Design the housing that carries a pipe camera's measuring wheel on one side of a sheet wall, and its rotation sensor on the other.

- Datum: the wall's outer face, on the wheel's axis. Outward is positive.
- Wall: 2 mm thick, with four M3 threads on a 30 mm square and a slot 17.5 mm wide that is open at the top.
- Wheel: middle at -18 mm, rim 8 mm wide, load up to 50 N.
- Shaft: 6 mm, in two bearings of 6 x 13 x 5 mm. A magnet's face stands 4 mm beyond the outer bearing.
- Sensor board: round, 29 mm across, held by two M2 screws 21 mm apart. It lies 3.5 mm from the magnet.
- Two cable fittings, M8 x 1: one sideways, one downward.
- A flat lid closes the outside.
- Splashed with dirty water; 500 a year.

Shaft, magnet and board must share one axis, so I bore both bearing seats and the board's chamber in one block. It is milled from 6061-T6.

A nose of 17 mm diameter reaches 13 mm through the wall's slot. It puts the first bearing 7.5 mm from the wheel's middle. A seat that began at the wall's outer face would leave 20.5 mm of overhang. The nose ends 1 mm from the rim. The second bearing follows 18 mm behind the first.

The body is 40 x 40 x 30 mm. Its floor, at 17.5 mm, sets the board 3.5 mm from the magnet. The round chamber is 30 mm wide, which leaves 5 mm of wall for the M8 threads.

A groove 1.15 mm deep in the rim squeezes a 1.5 mm O-ring by 23 %. The four long screws pass outside the groove, so they need no seals, and they hold lid and box to the wall together.

The model, in CadQuery:

```python
"""Encoder box. Z points outward from the wall's outer face; -Y, named FRONT here, points down."""

import cadquery as cq

SMALL_SEAT_PRESS = 0.01
BOX_SEAL = 32
BOX_GROOVE_W = 2
BOX_GROOVE_DEPTH = 1.15
GLAND_D = 8
WHEEL_BEARING = (6, 13, 5)  # 686-2RS, stainless
ENCODER_W = 40
ENCODER_H = 40
ENCODER_L = 30
ENCODER_R = 2
ENCODER_SCREWS = (30, 30)
ENCODER_ROOM, ENCODER_FLOOR, ENCODER_WELL, ENCODER_HOLE, ENCODER_GLAND_AT, HALL_SCREWS, HALL_THREAD = 30, 17.5, 14, 10.5, 23.5, 21, 5
ENCODER_NOSE, ENCODER_NOSE_L, ENCODER_SEAT_END = 17, 13, 10  # the nose holds one bearing 7.5 from the wheel's middle and 18 from the other
SIDES = (-1, 1)

RIGHT = "YZ"
FRONT = "XZ"


def seal_groove(face):
    """The O-ring's groove in the rim of a box."""
    return (
        cq.Workplane("XY", origin=(0, 0, face))
        .circle(BOX_SEAL / 2 + BOX_GROOVE_W)
        .circle(BOX_SEAL / 2)
        .extrude(-BOX_GROOVE_DEPTH)
    )


seat, width, tip, end = (WHEEL_BEARING[1] - SMALL_SEAT_PRESS) / 2, WHEEL_BEARING[2], -ENCODER_NOSE_L, ENCODER_SEAT_END

bore = (
    cq.Workplane("XZ")
    .polyline([
        (0, tip), (seat + 0.3, tip), (seat, tip + 0.3), (seat, tip + width),
        (ENCODER_HOLE / 2, tip + width), (ENCODER_HOLE / 2, end - width),
        (seat, end - width), (seat, end - 0.3), (seat + 0.3, end),
        (ENCODER_WELL / 2, end), (ENCODER_WELL / 2, ENCODER_FLOOR),
        (ENCODER_ROOM / 2, ENCODER_FLOOR), (ENCODER_ROOM / 2, ENCODER_L), (0, ENCODER_L),
    ])
    .close()
    .revolve(360, (0, 0, 0), (0, 1, 0))
)

hall_holes = (
    cq.Workplane("XY", origin=(0, 0, ENCODER_FLOOR))
    .pushPoints([(0, s * HALL_SCREWS / 2) for s in SIDES])
    .circle(2 / 2)
    .extrude(-HALL_THREAD)
)

box = (
    cq.Workplane("XY")
    .box(ENCODER_W, ENCODER_H, ENCODER_L, centered=(True, True, False))
    .edges("|Z")
    .fillet(ENCODER_R)
    .faces(">Z")
    .workplane()
    .rect(*ENCODER_SCREWS, forConstruction=True)
    .vertices()
    .hole(3.4)
    .union(cq.Workplane("XY").circle(ENCODER_NOSE / 2).extrude(-ENCODER_NOSE_L))
    .cut(bore)
    .cut(hall_holes)
)

for out in (RIGHT, FRONT):
    box = box.cut(cq.Workplane(out, origin=(0, 0, ENCODER_GLAND_AT)).circle(GLAND_D / 2).extrude(ENCODER_W))

result = box.cut(seal_groove(ENCODER_L))
```
